A hand remote has two round steering pads, each split into two rocking halves. This part frames one pad, and the same piece must serve left and right. Datum: the pad's centre on the circuit board's face, z toward the thumb, mm.

- The remote's front has a round opening of 26.2. Its collar presses down at z 1.2, out to radius 14.2, and the board supports from below. Above about y 7 the opening is cut away at the front's upper edge, and the housing's handle stands there, 13.15 from the centre.
- A key on the front, 1.6 wide, stands at (0, −13.7). A screw boss 4.2 across stands at (13.5, −8.6) on one side of the remote, and at (−13.5, −8.6) on the other.
- Pad halves: radius 8.8, with a rim of radius 10 at z 7.4 to 8.6. They move down 0.5, mustn't lift out or turn, and have notches 1.3 wide in the rim at 45° to the split.
- On the left side of the remote, solder stands up to 0.4 above the board, within 1.2 of (−5.7, −9.5).
- 200,000 a year.

The ring has to trap the pad, and be trapped itself without screws. A moulded ABS ring does both when the front closes on it.

- A flange 1.2 mm thick, radius 14.1 mm, lies between the collar and the board. It runs only round the lower side.
- A notch 1.8 mm wide fits the front's key and sets the ring's angle. Reliefs for the screw boss are cut on both sides, so one mould serves left and right. The solder's relief is mirrored too, though only the one at (−5.7, −9.5) is needed.
- The opening's radius is 8.95 mm, 0.15 mm over the pad. Its lip, with its underside at z 8.6, holds the pad's rim down.
- Four ribs, 1 mm wide, stand in the pad's notches and keep the halves from turning.
- The outside radius is 13 mm, 0.1 mm inside the front's opening, and the wall is about 1.2 mm.
- The ring rises to z 10.4, and 54 small grooves pattern its bevelled edge.

CAD program (CadQuery, mm):

```python
"""Pad ring."""

import cadquery as cq

boss_d = 4.2
ring_at, ring_r, ring_high, ring_lip, ring_ribs, ring_flange = (18.5, 4.1), 13, 10.4, 8.6, 54, 1.2
pad_r = 8.8
front_screws = [(sx * 32, -4.5) for sx in (1, -1)]
aaa_y = 5.4
bay_x = 0.3
bay_half = 24.3
contact_thick = 0.4
tab_hole = 1.5
tab_holes = [(bay_x - bay_half - contact_thick / 2, sy * aaa_y) for sy in (1, -1)]

opening, top = pad_r + 0.15, ring_high
result = (
    cq.Workplane("XZ")
    .polyline([(ring_r, 0), (ring_r - 0.08, top - 2.3), (ring_r - 1.7, top - 0.5), (ring_r - 2.1, top - 0.5), (ring_r - 2.3, top), (opening + 0.3, top),
               (opening, top - 0.3), (opening, ring_lip), (ring_r - 2.2, ring_lip), (ring_r - 1.3, ring_lip - 1), (ring_r - 1.22, 0)])
    .close()
    .revolve(360, (0, 0, 0), (0, 1, 0))
)

groove = cq.Workplane("XY").box(0.4, 0.6, 3).rotate((0, 0, 0), (0, 1, 0), -42).val()
grooves = (
    cq.Workplane("XY", origin=(0, 0, top - 1.4))
    .polarArray(ring_r - 0.85, 0, 360, ring_ribs)
    .eachpoint(lambda loc: groove.moved(loc), True)
)
result = result.cut(grooves)

# the flange under the front's collar, with its notch
screws = [(sx * (front_screws[0][0] - ring_at[0]), front_screws[0][1] - ring_at[1]) for sx in (1, -1)]
flange = (
    cq.Workplane("XY")
    .circle(ring_r + 1.1)
    .circle(ring_r - 0.5)
    .extrude(ring_flange)
    .cut(cq.Workplane("XY", origin=(0, 3, 0)).box(40, 20, ring_flange, centered=(True, False, False)))
    .cut(cq.Workplane("XY").pushPoints([(0, -ring_r - 1), *screws]).rect(1.8, 2).extrude(ring_flange))
    .cut(cq.Workplane("XY").pushPoints(screws).circle(boss_d / 2 + 0.3).extrude(ring_flange))
)
result = result.union(flange)

# room for a contact's solder
solder = (
    cq.Workplane("XY")
    .pushPoints([(sx * (tab_holes[1][0] + ring_at[0]), tab_holes[1][1] - ring_at[1]) for sx in (1, -1)])
    .circle(tab_hole / 2 + 0.5)
    .extrude(0.5)
)
result = result.cut(solder)

# ribs that keep the pads from turning
pad_ribs = (
    cq.Workplane("XY", origin=(0, 0, ring_lip - 1.7))
    .polarArray(ring_r - 2.3, 45, 360, 4)
    .box(2.6, 1, 1.9, centered=(True, True, False), combine=False)
)
result = result.union(pad_ribs)
```
